Fifty times a year we need the block by which an oil weir is clamped at its chosen height. A hand knob with an M6 x 16 thread passes through a vertical slot, 7 mm wide, in a panel 4.9 mm thick in all. The block sits behind the panel and travels 180 mm along the slot. Measured from the knob's axis and the panel's rear face, a 3 mm stainless arm arrives square from behind. It lies 11 to 14 mm to the left and stops 12 mm behind the panel, and its end reaches from 63 mm below the axis to 10 mm above it. Weir, hood and arm hang on it with about 25 N. A door carriage passes 14 mm behind the panel. Oil mist is constant.

The block is nut and clamp pad in one. I saw it from 304 flat bar, so that it welds to the stainless arm and needs no paint on its sliding face, then tap it M6 right through.

- **Thickness, 12 mm:** the knob's thread reaches 16 - 4.9 = 11 mm into it, and 2 mm remain to the passing carriage.
- **Width, 36 mm:** it bears 14.5 mm on each side of the slot, and leaves 4 mm outside the arm for a weld.
- **Height, 25 mm:** the upper 22.5 mm of the arm's end lie against it for the weld.

Turning the knob with 0.5 N m clamps with about 0.5 / (0.2 x 0.006) = 420 N. At a friction of 0.15, the block's face alone holds about 60 N against the 25 N that hang on it. After tapping, the block is passivated.

CAD program (FreeCAD, mm):

```python
"""Weir slider, where it sits in the machine with the weir at its top: x to the right, y to the rear, z up.

The knob's axis lies at x = -642, z = 1158, and the panel's rear face at y = 483.04.
"""

import FreeCAD as App
import Part
from FreeCAD import Vector

PLATE = 3.04  # rear sheet of the panel, 11 gauge; its front is at BOX_Y
BOX_Y = 480
KNOB_X = -642
KNOB_Z = 1158
SLIDER_T = 12
SLIDER_SIZE = (36, 25)
KNOB_THREAD = 6
Y = Vector(0, 1, 0)

slider = Part.makeBox(
    SLIDER_SIZE[0],
    SLIDER_T,
    SLIDER_SIZE[1],
    Vector(KNOB_X - SLIDER_SIZE[0] / 2, BOX_Y + PLATE, KNOB_Z - SLIDER_SIZE[1] / 2),
)
hole = Part.makeCylinder(KNOB_THREAD / 2, SLIDER_T, Vector(KNOB_X, BOX_Y + PLATE, KNOB_Z), Y)

result = slider.cut(hole)
Part.show(result)
```
